Heat from a 58.5 x 75.4 mm processor, 500 W, must pass through this piece into 1 l/min of water with 25% glycol, entering at 40 °C, with the case kept under 75 °C. Take the centre of its upper face as datum. A rubber pad of 39 x 61 mm lies 3.5 mm above that face; liquid comes in under both long edges and leaves by a central slot 4 mm wide and 54.4 mm long. Round this, an O-ring seals on the upper face along a 50.4 x 72.4 mm line, and a mounting plate is clamped on by M2 countersunk screws from below, at x 0, ±14.3, y ±44.8 and x ±30.8, y 0, ±24. Clips of 9 mm diameter move up and down at (±32.6, -53) and (±23, 53) and must stay free.

Copper conducts well and suits the coolant. The 3.5 mm under the pad is filled with 190 fins, 0.15 mm thick at 0.3 mm pitch and 39 mm long, which gives 0.052 m² of surface. Skiving makes fins this thin from the solid: the blank is milled down to a raised pad, and the fins are cut up from it.

The base is 3 mm thick. Under the fins it costs 500 x 0.003 / (390 x 0.0022) = 1.7 K.

The side screws' countersinks reach about 1 mm in over the processor's edge, so I sink the heads 0.4 mm below the contact face. That face is skimmed flat after countersinking.

The outline is 69 x 98 mm and narrows to 35 mm at the ends. This keeps copper under all twelve screws, leaves the clips free and saves weight.

The part in FreeCAD (millimetres):

```python
"""Cold plate. Its origin is at the root of the fins; the underside lies on the SP6 package."""

import FreeCAD as App
import Part
from FreeCAD import Vector

WINDOW_PLAY = 0.4  # gap all round between the mounting plate's window and the pump body's rim (SKIRT wide) that stands in it
BASE_W, BASE_L, BASE_T, BASE_END, BASE_SIDE, BASE_R = 69, 98, 3, 35, 54, 3
BASE_SCREW_D = 2
BASE_CLEAR_D = 2.4
BASE_SCREW_SINK = 4.4
HEAD_SUNK = 0.4  # the screws lie under the contact face
BASE_SINK_D = BASE_SCREW_SINK + 2 * HEAD_SUNK
FIN_T, FIN_PITCH, FIN_H, FIN_L, FINS = 0.15, 0.3, 3.5, 39, 190
BOSS_Y = 44.8
BOSS_PITCH = 14.3
SKIRT = 4.4
ROOM_W = 46
SIDE_PITCH = 24
SIDE_X = ROOM_W / 2 + SKIRT + WINDOW_PLAY + 1.5 * BASE_SCREW_D  # clear of the mounting plate's window
END_SCREWS = [(i * BOSS_PITCH, j * BOSS_Y) for j in (-1, 1) for i in (-1, 0, 1)]
SIDE_SCREWS = [(i * SIDE_X, j * SIDE_PITCH) for i in (-1, 1) for j in (-1, 0, 1)]
BASE_SCREWS = END_SCREWS + SIDE_SCREWS


def cold_plate_blank():
    half = [(BASE_END / 2, -BASE_L / 2), (BASE_W / 2, -BASE_SIDE / 2), (BASE_W / 2, BASE_SIDE / 2), (BASE_END / 2, BASE_L / 2)]
    outline = half + [(-x, -y) for x, y in half]
    points = [Vector(x, y, -BASE_T) for x, y in outline]
    blank = Part.Face(Part.makePolygon(points + points[:1])).extrude(Vector(0, 0, BASE_T))
    upright = [e for e in blank.Edges if e.BoundBox.ZLength > BASE_T / 2]
    return blank.makeFillet(BASE_R, upright)


holes = []
for x, y in BASE_SCREWS:
    foot = Vector(x, y, -BASE_T)
    holes.append(Part.makeCylinder(BASE_CLEAR_D / 2, BASE_T, foot))
    holes.append(Part.makeCone(BASE_SINK_D / 2, 0, BASE_SINK_D / 2, foot))
plate = cold_plate_blank().cut(holes)

fins = []
for i in range(FINS):
    y = (i - (FINS - 1) / 2) * FIN_PITCH
    fins.append(Part.makeBox(FIN_L, FIN_T, FIN_H, Vector(-FIN_L / 2, y - FIN_T / 2, 0)))

result = plate.fuse(fins)
Part.show(result)
```
